Datum: hip axis, z up; w is measured outward from an upright bar's outer face.
- Holds a fixed gear and its shaft to that bar, and hangs a whole leg from it.
- Bar: 28 mm wide, from z = 30 upward, with 6 mm dowels at z = 42 and 87 and M6 screws at z = 74 and 100, driven from outside.
- Gear: seats at w = 12 on a 16 mm shaft, with four M5 holes at 45° on a 20 mm radius and 6 mm dowels 20 mm above and below the axis.
- Below z = 30 a fork cheek swings with its face at w = 1, and the fork's cross-piece sweeps everything beyond 38 mm from the axis.
- A rack runs on the gear and swings with the fork, its near face at w = 13; at 20° of hip extension its upper end reaches over the edge of the M6 screw at z = 74.
- Load: 60 N·m about the axis; an overload can reach 150 N·m.
- Four a year.

Bar and gear faces are 12 mm apart, so the block is 12 mm thick. Below z = 30 it is stepped back by 2 mm, which leaves 1 mm to the swinging cheek. The lower end is a 28 mm radius, 10 mm clear of the fork's cross-piece.

Dowels carry the moment, so nothing depends on friction. The gear's pair, 40 mm apart, takes 1.5 kN each, 25 MPa on 10 mm of depth. The bar's pair, 45 mm apart, takes 1.33 kN. The 28 mm neck sees about 39 MPa at 60 N·m and 97 at 150. 7075-T6 keeps the pressed dowel holes tight through such overloads.

It is milled from two sides: outline and holes from the gear side, then the step and the gear screws' counterbores from the other. The gear screws' heads must be sunk, because the cheek swings 1 mm from that face; the bar screws' heads are sunk too, because the rack swings 1 mm from the gear side and would catch the one at z = 74.

CAD program (FreeCAD, mm):

```python
"""Hip block. The origin is on the hip axis at w = 0; Y is the brief's z, and Z is its w."""

import math
import FreeCAD as App
import Part
from FreeCAD import Vector

CLEAR = {3: 3.4, 4: 4.5, 5: 5.5, 6: 6.6}
COUNTERBORE_D, COUNTERBORE_H, LARGE_COUNTERBORE_D, LARGE_COUNTERBORE_H = 9.5, 5.5, 11, 6.5  # for M5 and M6 heads
DOWEL_D = 6
DOWEL_FIT = 0.03  # each dowel is so much tight in one piece, and so much free in the others
DOWEL_SEAT = round(DOWEL_D - DOWEL_FIT, 2)
LEAD_IN = 0.5
TRUNK_BAR_Z = (30, 277)
BLOCK_DOWELS, BLOCK_SCREWS = [(0, 42), (0, 87)], [(0, 74), (0, 100)]  # a leg hangs on the dowels and is screwed on from outside
GEAR_BOLT_R = 20
GEAR_SCREWS = [(GEAR_BOLT_R * math.cos(a), GEAR_BOLT_R * math.sin(a)) for a in map(math.radians, range(45, 360, 90))]
GEAR_DOWELS = [(0, -GEAR_BOLT_R), (0, GEAR_BOLT_R)]
BLOCK_T, BLOCK_STEP = 12, 2
HIP_BLOCK = [(-28, -28, 28), (28, -28, 28), (28, 12, 20), (14, 40, 20), (14, 110, 4), (-14, 110, 4), (-14, 40, 20), (-28, 12, 20)]
SHAFT_D = 16


def rounded_path(corners):
    """Lines and arcs through corners (x, y, radius)."""
    points, runs = [Vector(x, y, 0) for x, y, _ in corners], []
    for k, (point, corner) in enumerate(zip(points, corners)):
        back, on = (points[k - 1] - point).normalize(), (points[(k + 1) % len(points)] - point).normalize()
        half = math.acos(back.dot(on)) / 2
        leg, gap = corner[2] / math.tan(half), corner[2] / math.sin(half) - corner[2]
        runs.append((point + back * leg, point + (back + on).normalize() * gap, point + on * leg))
    edges = []
    for k, (start, middle, end) in enumerate(runs):
        edges.append(Part.Arc(start, middle, end).toShape())
        following = runs[(k + 1) % len(runs)][0]
        if (following - end).Length > 1e-6:
            edges.append(Part.LineSegment(end, following).toShape())
    return edges


def outline(corners):
    return Part.Face(Part.Wire(rounded_path(corners)))


def drill(shape, points, d):
    for x, y in points:
        shape = shape.cut(Part.makeCylinder(d / 2, BLOCK_T + 2, Vector(x, y, -1)))
    return shape


def bore(shape, at, along, d, depth):
    return shape.cut(Part.makeCylinder(d / 2, depth, Vector(*at), Vector(*along)))


def lead_in(shape, at, along, d):
    return shape.cut(Part.makeCone(d / 2 + LEAD_IN, d / 2, LEAD_IN, Vector(*at), Vector(*along)))


part = outline(HIP_BLOCK).extrude(Vector(0, 0, BLOCK_T))
part = part.cut(Part.makeBox(80, TRUNK_BAR_Z[0] + 40, BLOCK_STEP + 1, Vector(-40, -40, -1)))
part = drill(part, [(0, 0)], SHAFT_D)
part = drill(part, GEAR_DOWELS + BLOCK_DOWELS, DOWEL_SEAT)
for point, d in (((0, 0), SHAFT_D), *((p, DOWEL_SEAT) for p in GEAR_DOWELS + BLOCK_DOWELS)):
    part = lead_in(part, (*point, BLOCK_T), (0, 0, -1), d)
part = drill(part, GEAR_SCREWS, CLEAR[5])
part = drill(part, BLOCK_SCREWS, CLEAR[6])
for x, y in GEAR_SCREWS:
    part = bore(part, (x, y, BLOCK_STEP), (0, 0, 1), COUNTERBORE_D, COUNTERBORE_H)
for x, y in BLOCK_SCREWS:
    part = bore(part, (x, y, BLOCK_T), (0, 0, -1), LARGE_COUNTERBORE_D, LARGE_COUNTERBORE_H)

result = part.removeSplitter()
Part.show(result)
```
